- Closes the 0.5 mm seam between two aluminium barrels of a robot arm, 122 mm across, against splashes and fingers.
- Datum: the end face of the first barrel. The second barrel begins 0.5 mm further on.
- Both barrels are stepped down to 118 mm beside the seam. On the second, the step ends in a machined shoulder 2 mm from the datum.
- On the first lies a silicone band whose free end is 1.2 mm behind the datum. It can be pushed back by a few tenths and acts as a spring.
- At half of the seams one barrel turns against the other at up to 180°/s, without grease.
- Nothing may stand out past 122 mm.
- Carried in vans at −10 °C, fitted at about 23 °C.
- 3,000 a year.

The ring rubs dry at 3.14 rad/s × 0.06 m = 0.19 m/s, which suits acetal. At 3,000 a year it is injection moulded.

It is 3.5 mm wide: 2 mm forward to the shoulder and 1.5 mm back over the first barrel. That laps both edges by 1.5 mm and pushes the band back by 0.3 mm, so the band keeps the ring against the shoulder.

The outside is 121 mm, 0.5 mm below the barrels' surface while the ring lies centred. The bore is 118.7 mm, 0.7 mm over the step. Acetal shrinks more than aluminium: over 33 K the difference is about 87 × 10⁻⁶ × 118 × 33 = 0.34 mm, so the ring still turns freely in a cold van. The section that remains is a plain 1.15 × 3.5 mm rectangle with no front or back, so it can't be fitted the wrong way round.

A ring of 122 mm, flush with the barrels, would miss the limit: its play lets it shift 0.35 mm sideways, and it would then stand out by that much on one side. At 121 mm and shifted fully, it reaches 60.5 + 0.35 = 60.85 mm from the axis, inside the barrels' 61 mm.

CAD program (build123d, mm):

```python
"""Arm slide ring."""

from types import SimpleNamespace as Sizes
from build123d import *

SEAM_GAP, CROTCH = 0.5, 5  # between two barrels; radius inside the corner of a housing
CAP_WALL = 3
PLAY = 0.08
END_PLAY, RUNNING_GAP = 0.1, 0.5  # beside a snap ring or collar; between faces that turn past each other
SLIDE_W = 3.5  # the thin grey ring that lies over each seam
SLIDE_LOW, SLIDE_TOP = (SEAM_GAP - SLIDE_W) / 2, (SEAM_GAP + SLIDE_W) / 2
SLIDE_SUNK = 0.5  # how far it lies under the barrels' surface: more than half its play, so that it never stands out
PLATE_T = 3
BOARD_T = 1.6
RING_T = 5
RING_GAP = 1.4
BRIDGE_T = 2
POST = 8
LARGE_RING = Sizes(d=56, pairs=64, pole=1.28, chip="iC-MU")
MIDDLE_RING = Sizes(d=35, pairs=32, pole=1.5, chip="iC-MU150")
SMALL_RING = Sizes(d=30, pairs=32, pole=1.28, chip="iC-MU")
ARM = Sizes(
    name="Arm", r=61, axis=74, branch=74, tail_z=51, lug=(55, 31),
    band=10.6, band_t=2, slide_play=0.7,  # the white cover of the rim screws
    # back of the hood, in barrel radii from where the axes cross, and how full the section is there
    hood=[(-1, -0.8, 2), (-1, -0.5, 2), (-1, -0.2, 2), (-1, 0.1, 2), (-0.99, 0.4, 2), (-0.96, 0.68, 2.05), (-0.84, 0.88, 2.2),
          (-0.57, 0.96, 2.6), (-0.26, 1, 3.05), (0.05, 1.04, 3.3), (0.35, 1.06, 3.15), (0.6, 1.05, 2.65), (0.8, 1.02, 2.2), (0.95, 1, 2.03)],
    spigot=110, deep=12, m=4, rim_screw=12, rim_z=5.3, rim_pin=10, hub=28,
    size=25, ratio=101, rated=87, peak=204,  # a hat-type gear of 100:1 gives 101 with its flexspline held
    gear_d=110, gear_pcd=102, screws=12, spline_d=85, out_pcd=77, cup_d=62, race_d=88.6, brim_d=88, o_ring=(66, 1.5), hat_ring=(90, 1.5),
    flange_z=0, spline_z=-4, cam_z=-1, cam_h=9, race_z=8, hat_z=26.7, seat_z=30, pilot_z=24, shoulder=35, gear_screw=35, out_screw=12, out_sunk=4.2,
    shaft=30, shaft_bore=21, flats=26, nose=28, tube=17, tube_bore=13, tube_end=16, tube_flat=7.5, clip=(26.6, 1.5), land=2.4,
    bearing=(42, 7), tube_bearing=(23, 4), seal=(47, 7), nose_seal=(23, 3),  # outer diameter and width
    front_bearing=26.5, rear_bearing=66, snap_t=1.5, snap_w=2.3, shaft_groove=29.2, bore_groove=43.2, stack_z=41.5, rotor_z=39.5,
    wave=Sizes(room=42, d=41.6, bore=35, t=0.5, high=2, free=4, newtons=75),
    motor_d=85, stack=18, coil=5.5, coil_rim=2.2, gap_d=63, rotor_bore=51, deck=68, deck_bore=82.6, lead_r=38.6, lead_d=5.4, lead_hole=6,
    plate_d=104, plate_pcd=95, brake_d=71, brake_h=16, brake_hub=34, brake_pcd=62, brake_m=3, brake_screw=16, pillar=30, board_flat=32,
    motor_ring=LARGE_RING, output_ring=MIDDLE_RING, set_angles=(115, 180), grommet=10, bundle=3.2, motor_pins=dict(U=1, V=2, W=3),
    sockets=dict(tube=(-32, -11, 90), branch=(0, 35, 0), motor=(-21, -29.5, 0), brake=(24, 20, 0), thermistor=(27, -6, 90)))  # on the drive board
WRIST = Sizes(
    name="Wrist", r=40, axis=59.5, branch=51.5, tail_z=45, lug=(33, 20),
    band=9, band_t=1.2, slide_play=0.4,  # the white cover of the rim screws
    hood=[(-1, -0.8, 2), (-1, -0.5, 2), (-1, -0.2, 2), (-1, 0.12, 2), (-1, 0.45, 2), (-0.98, 0.78, 2.02), (-0.87, 1.03, 2.15),
          (-0.58, 1.13, 2.55), (-0.26, 1.17, 3.05), (0.05, 1.2, 3.3), (0.35, 1.21, 3.1), (0.6, 1.17, 2.55), (0.82, 1.06, 2.15), (0.98, 1.01, 2.02)],
    spigot=71, deep=9, m=3, rim_screw=8, rim_z=4.5, rim_pin=6, hub=28,
    size=17, ratio=-100, rated=24, peak=54,  # a cup-type set, whose output turns against the motor; a housed unit of this size would fill the barrel
    gear_d=72, gear_pcd=57, screws=8, spline_d=58, out_pcd=52, cup_d=42.9, o_ring=(45, 0.8),
    flange_z=-1, spline_z=-4.5, cam_z=17, cam_h=6.2, race_z=2.5, seat_z=23.5, pilot_z=25, shoulder=31, gear_screw=10, out_screw=6, out_sunk=2.2,
    shaft=20, shaft_bore=13, flats=17.5, nose=19, tube=10, tube_bore=7, tube_end=9, tube_flat=4.3, clip=(18, 1.2), land=1.6,
    bearing=(27, 4), tube_bearing=(15, 4), nose_seal=(15, 3),
    front_bearing=26, rear_bearing=52.1, snap_t=1.2, snap_w=1.75, shaft_groove=19.2, bore_groove=27.8, stack_z=32.5, rotor_z=31.5,
    wave=Sizes(room=28, d=27.6, bore=23, t=0.3, high=1.4, free=3.4, newtons=40),
    motor_d=50, stack=14, coil=4, coil_rim=1.6, gap_d=35, rotor_bore=26, deck=53.5, deck_bore=48.6, lead_r=22.4, lead_d=3, lead_hole=4.4,
    plate_d=66, plate_pcd=58, brake_d=40, brake_h=12, brake_hub=22.5, brake_pcd=33.5, brake_m=2.5, brake_screw=12, pillar=20, board_flat=20,
    motor_ring=MIDDLE_RING, output_ring=SMALL_RING, set_angles=(135, 225), grommet=6, bundle=2.3, motor_pins=dict(U=1, V=4, W=5, NTC=3, GND=6),
    sockets=dict(tube=(-22, -7, 90), branch=(2, 23, 0), motor=(-10, -23, 0), brake=(16, 14, 0)))
for j in (ARM, WRIST):
    j.neck, j.rebate = j.r + CROTCH, j.r - j.band_t  # where the skin ends along the branch; radius under a band
    j.sleeve = j.r - CAP_WALL - 0.2  # radius of the motor's sleeve under the cap
    j.cam_top, j.tip_z, j.rotor_top = j.cam_z + j.cam_h, j.cam_z - j.clip[1] - j.land, j.rotor_z + j.stack + 4
    j.hub_z, j.gear_room = -j.deep - BRIDGE_T, j.gear_d + PLAY * (j is ARM)  # the flange's hub takes the same grommet as the bridge
    j.snap_z, j.bearing_floor = j.front_bearing - j.snap_t, j.front_bearing + j.bearing[1] + END_PLAY
    j.brake_z = j.rear_bearing + j.bearing[1] + j.wave.high
    j.disc_z, j.brake_head = j.brake_z + j.brake_h - 4, j.brake_z + j.brake_screw - 2 * j.brake_m + 0.5
    j.flats_z, j.board_z = j.disc_z - 3, j.deck + PLATE_T + j.pillar
    j.shaft_end, j.output_ring_z, j.bridge_z = j.board_z - RING_GAP, j.board_z + BOARD_T + RING_GAP, j.board_z + BOARD_T + POST
    j.ring_z = j.shaft_end - RING_T
    j.tube_bearing_z = j.ring_z - j.tube_bearing[1]
SNAP_LAND = 1.5
ARM.seal_z, ARM.gear_head, ARM.tube_seat = ARM.snap_z - SNAP_LAND - ARM.seal[1], ARM.race_z, (-ARM.deep, ARM.tip_z - RUNNING_GAP)
WRIST.gear_head, WRIST.tube_seat = WRIST.seat_z + WRIST.m + 0.3, (1, 8)


def outline(corners, plane=Plane.XZ):
    """A closed sketch. A corner's third number is a radius or, if negative, a chamfer."""
    with BuildSketch(plane) as sketch:
        Polygon(*[c[:2] for c in corners], align=None)
        for x, y, size in (c for c in corners if len(c) == 3):
            corner = sketch.vertices().sort_by_distance((x, y, 0))[0]
            fillet(corner, size) if size > 0 else chamfer(corner, -size)
    return sketch.sketch


def ring(bore, outer, z0, z1, edge=0):
    """The section of a plain ring, with chamfers if an edge is given."""
    corners = [(bore / 2, z0), (outer / 2, z0), (outer / 2, z1), (bore / 2, z1)]
    return outline([(*c, -edge) if edge and c[0] else c for c in corners])


j = ARM

with BuildPart() as part:
    revolve(ring(2 * j.rebate + j.slide_play, 2 * (j.r - SLIDE_SUNK), SLIDE_LOW, SLIDE_TOP), Axis.Z)

result = part.part
```
